The front housing of an air gripper closes the cylinder and guides rod, levers and jaws. From the seam face, the cylinder's 22.2 mm recess runs 2.1 mm rearward, with #4-40 screws at two opposite corners, 9.6 mm each way from the axis. A 3/32 × 1/4 inch dowel at a third corner, 2.5 mm proud of the seam face, locates the cylinder, and a 20 × 1 mm O-ring in the recess, squeezed to 0.8 mm, seals the seam. A 6.35 mm rod passes through an 11.14 mm bushing and a 6.07 × 1.78 mm O-ring, and carries an 8.2 mm drive head. The bushing, 2.8 mm long, stops the piston 1.9 mm rearward of the seam face. Two levers, 4 mm thick, turn on 5/32 × 5/8 inch dowels 14.1 mm either side of the axis, 9.1 mm forward. Two jaws slide across on T-shaped feet, 12.64 mm wide and 3.14 mm high, with 7.6 mm necks and soles at 15.1 mm; each takes 107 N, 18.4 mm above its sole. A nose cover, 27.7 mm across and 2 mm thick, lies flush with the front, held by two #2-56 screws 9.3 mm above and below the axis. One flat, 14 mm from the axis, needs #4 and #6 mounting threads in rows 12.7 mm apart, at 3.8 and 16.5 mm. Closing air at 7 bar comes through a #10-32 fitting. Yearly need: 500.

Spigot, bushing seat and seal gland must share one axis, so they are turned from 6061-T6 bar. The flats, slots and holes are milled, and the part is anodised for wear.

The jaws' load tries to lift their feet, so the guide is a T-slot, 12.7 mm wide with an 8.8 mm neck. Its lips are 1.95 mm wide and 2.1 mm thick. The drive head's bore is 8.6 mm, narrower than the neck, and so does not cut them.

A 4.1 mm slot takes the levers. Each dowel slides through the upper cheek at 3.99 mm and is pressed into the lower one at 3.955 mm, so pressing does not squeeze the slot. A 2.5 mm hole below lets a punch drive it out.

The #4 mounting holes stand 5.9 mm from the middle, clear of a body screw; the #6 holes stand at 7.5 mm. Full thread is 4.5 mm, which leaves at least 0.7 mm above the T-slot.

The part in CadQuery (millimetres):

```python
"""Head. The front housing: it closes the bore, guides the rod and carries levers, jaws and the closing port."""

import math
import cadquery as cq

INCH = 25.4
DRILL_POINT = 118
EDGE = 0.2  # broken edges
LEAD_IN = 0.3
# threads: diameter, pitch, drill
UNC_2 = (2.18, INCH / 56, 1.8)
UNC_4 = (2.84, INCH / 40, 2.25)
UNC_6 = (3.5, INCH / 32, 2.7)
UNF_10 = (4.83, INCH / 32, 4.05)
TAP_LEAD, TAP_ROOM = 1.5, 1.5
BODY_D = 1.5 * INCH
FLATS = 28
CYLINDER_L = 19.7
HEAD_L = 22.4
MOUNT_DEPTH = 4.5  # of all mounting threads
SCREW_OFFSET = 9.6
BODY_SCREWS = [(-SCREW_OFFSET, SCREW_OFFSET), (SCREW_OFFSET, -SCREW_OFFSET)]
BODY_THREAD_DEPTH = 6.5
DOWEL_AT = (-SCREW_OFFSET, -SCREW_OFFSET)
DOWEL_PRESS_D = 2.36
DOWEL_HOLE_DEPTH, REAM_ROOM = 4.5, 0.6
BORE_FLOOR = 7.4
UNDERCUT_W = 1.4
SEAM_SEAL_GAP = 0.8
SEAM_RECESS_D, SEAM_RECESS_DEPTH = 22.2, 2.1  # in the cylinder; takes the seam's O-ring and the head's spigot
STROKE = 4.3
BAND_GROOVE_Y = 0.6
PISTON_L = 5.3
PISTON_Y = BORE_FLOOR + UNDERCUT_W - BAND_GROOVE_Y  # the piston's rear face with the jaws closed, from the cylinder's rear face
PORT_DEPTH = 4.8
CLOSE_PORT_Y, CLOSE_PASSAGE_Z = 4.5, -7.6  # in the head's lower flat, with a straight passage to the face of its boss
PASSAGE_D = 1.2
PASSAGE_L = 5
SPIGOT_D = SEAM_RECESS_D - 0.08  # the recess's anodising takes 0.025 of the play, the pressed bushing 0.01
SPIGOT_L = SEAM_RECESS_DEPTH - SEAM_SEAL_GAP
BOSS_D, BOSS_L = 19.6, 1.6  # inside the seam's O-ring
BUSHING_SEAT_D = 11.1
BUSHING_L = 2.8
BUSHING_Y = PISTON_Y + PISTON_L + STROKE - CYLINDER_L  # it stands proud of the boss as the piston's forward stop
GLAND_Y = BUSHING_Y + BUSHING_L
ROD_GLAND_D, GLAND_W = 9.3, 2.2
ROD_HOLE_D = 6.6
COLLAR_BORE_D, COLLAR_BORE_Y = 8.6, 3.95  # narrower than the T-slot's neck, so that the lips stay whole
SIDE_ROW_Y, SIDE_PITCH = 3.8, INCH / 2
SIDE_ROWS = (SIDE_ROW_Y, SIDE_ROW_Y + SIDE_PITCH)
SIDE_HOLES = ((-5.9, UNC_4), (7.5, UNC_6))  # the left pair stands inward, clear of the body screw
PIVOT_X, PIVOT_Y = 14.1, 9.1
PIVOT_MOUTH_D = 4.2
PIVOT_L = 5 / 8 * INCH
PIVOT_TAPER = 0.6
PIVOT_SLIP_D, PIVOT_PRESS_D = 3.99, 3.955
PIVOT_PRESS_Z = PIVOT_TAPER - PIVOT_L / 2 - 0.05  # where the reamer stops
KNOCK_OUT_D = 2.5  # for a punch, through the shoulder under the pin
PIVOT_MOUTH_Z = 9.6
LEVER_SLOT_W, LEVER_SLOT_Y = 4.1, 5.35  # a lever that lies on the slot's floor has its bore nearly in line with the pin
GUIDE_Y, GUIDE_H, GUIDE_W, GUIDE_NECK_W = 15.1, 3.2, 12.7, 8.8  # T-slot
MOUTH_LEAD = 0.4  # round the mouths of both slots
NOSE_RECESS_D = 34.8
COVER_T = 2
COVER_Y = HEAD_L - COVER_T
COVER_SCREW_Z = 9.3
COVER_THREAD_DEPTH = 5


def point_length(d):
    return d / 2 / math.tan(math.radians(DRILL_POINT / 2))


def tap_depth(pitch, depth):
    return round(depth + TAP_LEAD * pitch, 2)


def drill_depth(pitch, depth):
    return math.ceil((tap_depth(pitch, depth) + TAP_ROOM * pitch) * 10) / 10


def stepped_hole(mouths, steps, mouth=0.0, pointed=False):
    """A hole of (diameter, depth) steps at each point of a workplane, with a chamfered mouth and, if blind, the drill's point."""
    points, top = [(0, 0)] + [(steps[0][0] / 2 + mouth, 0)] * bool(mouth), mouth
    for d, depth in steps:
        points += [(d / 2, top), (d / 2, depth)]
        top = depth
    points.append((0, top + point_length(steps[-1][0]) * pointed))
    hole = (cq.Workplane("XZ").polyline([(r, -depth) for r, depth in points]).close()
            .revolve(360, (0, 0, 0), (0, 1, 0)).val())
    return mouths.eachpoint(lambda loc: hole.moved(loc), useLocalCoordinates=True)


def tapped_hole(mouths, thread, depth, mouth=EDGE, pointed=False):
    """A blind thread. Where there is no room for a drill's point, the hole has a flat floor."""
    d, pitch, drill = thread
    return stepped_hole(mouths, [(d, tap_depth(pitch, depth)), (drill, drill_depth(pitch, depth))], mouth, pointed)


def dowel_hole(mouths, d):
    return stepped_hole(mouths, [(d, DOWEL_HOLE_DEPTH), (pilot_drill(d), DOWEL_HOLE_DEPTH + REAM_ROOM)], LEAD_IN, pointed=True)


def pilot_drill(d):
    """The drill that goes before a reamer."""
    return round((d - 0.15) * 20) / 20


def head_spigot():
    """Boss, spigot and seam face from the rear outward, as (radius, station) points."""
    return [(BOSS_D / 2, -BOSS_L), (BOSS_D / 2, -SPIGOT_L), (SPIGOT_D / 2 - EDGE, -SPIGOT_L), (SPIGOT_D / 2, EDGE - SPIGOT_L),
            (SPIGOT_D / 2, 0), (BODY_D / 2 - EDGE, 0), (BODY_D / 2, EDGE)]


def head_gland():
    """Bushing seat and seal gland from the boss inward, as (radius, station) points."""
    return [(BUSHING_SEAT_D / 2 + LEAD_IN, -BOSS_L), (BUSHING_SEAT_D / 2, LEAD_IN - BOSS_L), (BUSHING_SEAT_D / 2, GLAND_Y),
            (ROD_GLAND_D / 2 + EDGE, GLAND_Y), (ROD_GLAND_D / 2, GLAND_Y + EDGE), (ROD_GLAND_D / 2, GLAND_Y + GLAND_W),
            (ROD_HOLE_D / 2, GLAND_Y + GLAND_W)]


def at_slot_mouth(edge):
    """Whether an edge lies where the lever slot or the T-slot's guide faces meet the round side."""
    x, y, z = edge.positionAt(0.5).toTuple()
    return math.hypot(x, z) > (BODY_D - EDGE) / 2 and abs(z) < GUIDE_W / 2 + EDGE and LEVER_SLOT_Y - EDGE < y < GUIDE_Y + GUIDE_H + EDGE


r, mouth_depth, shoulder_depth = BODY_D / 2, FLATS / 2 - PIVOT_MOUTH_Z, (FLATS + PIVOT_L) / 2
head = (
    cq.Workplane("XY")
    .polyline([*head_gland(), (ROD_HOLE_D / 2, COLLAR_BORE_Y), (COLLAR_BORE_D / 2, COLLAR_BORE_Y),
               (COLLAR_BORE_D / 2, COVER_Y), (NOSE_RECESS_D / 2, COVER_Y), (NOSE_RECESS_D / 2, HEAD_L),
               (r - EDGE, HEAD_L), (r, HEAD_L - EDGE), *reversed(head_spigot())])
    .close()
    .revolve(360, (0, 0, 0), (0, 1, 0))
    .intersect(cq.Workplane("XY").box(2 * BODY_D, 4 * BODY_D, FLATS))
)

# lever slot and T-slot
slot_side = [(LEVER_SLOT_Y, LEVER_SLOT_W / 2), (GUIDE_Y, LEVER_SLOT_W / 2), (GUIDE_Y, GUIDE_W / 2),
             (GUIDE_Y + GUIDE_H, GUIDE_W / 2), (GUIDE_Y + GUIDE_H, GUIDE_NECK_W / 2), (HEAD_L, GUIDE_NECK_W / 2)]
slots = (
    cq.Workplane("YZ")
    .polyline(slot_side + [(y, -z) for y, z in reversed(slot_side)])
    .close()
    .extrude(BODY_D, both=True)
)
head = head.cut(slots).edges().filter(at_slot_mouth).chamfer(MOUTH_LEAD)

upper_flat = cq.Workplane("XY", origin=(0, 0, FLATS / 2))
lower_flat = cq.Workplane("YX", origin=(0, 0, -FLATS / 2))
boss_face = cq.Workplane("XZ", origin=(0, -BOSS_L, 0))
seam_face = cq.Workplane("XZ")
cover_seat = cq.Workplane("ZX", origin=(0, COVER_Y, 0))

# pivots
pivots = upper_flat.pushPoints([(side * PIVOT_X, PIVOT_Y) for side in (-1, 1)])
head = head.cut(stepped_hole(pivots, [(PIVOT_MOUTH_D, mouth_depth)], pointed=True))
head = head.cut(stepped_hole(pivots, [(PIVOT_SLIP_D, FLATS / 2), (PIVOT_PRESS_D, FLATS / 2 - PIVOT_PRESS_Z),
                                      (pilot_drill(PIVOT_PRESS_D), shoulder_depth), (KNOCK_OUT_D, FLATS - mouth_depth),
                                      (PIVOT_MOUTH_D, FLATS)]))

for x, thread in SIDE_HOLES:
    head = head.cut(tapped_hole(upper_flat.pushPoints([(x, y) for y in SIDE_ROWS]), thread, MOUNT_DEPTH))

# closing port
head = head.cut(tapped_hole(lower_flat.pushPoints([(CLOSE_PORT_Y, 0)]), UNF_10, PORT_DEPTH))
head = head.cut(stepped_hole(boss_face.pushPoints([(0, CLOSE_PASSAGE_Z)]), [(PASSAGE_D, PASSAGE_L)], LEAD_IN, pointed=True))

head = head.cut(tapped_hole(seam_face.pushPoints(BODY_SCREWS), UNC_4, BODY_THREAD_DEPTH))
head = head.cut(dowel_hole(seam_face.pushPoints([DOWEL_AT]), DOWEL_PRESS_D))
head = head.cut(tapped_hole(cover_seat.pushPoints([(up * COVER_SCREW_Z, 0) for up in (-1, 1)]),
                            UNC_2, COVER_THREAD_DEPTH, pointed=True))

result = head
```
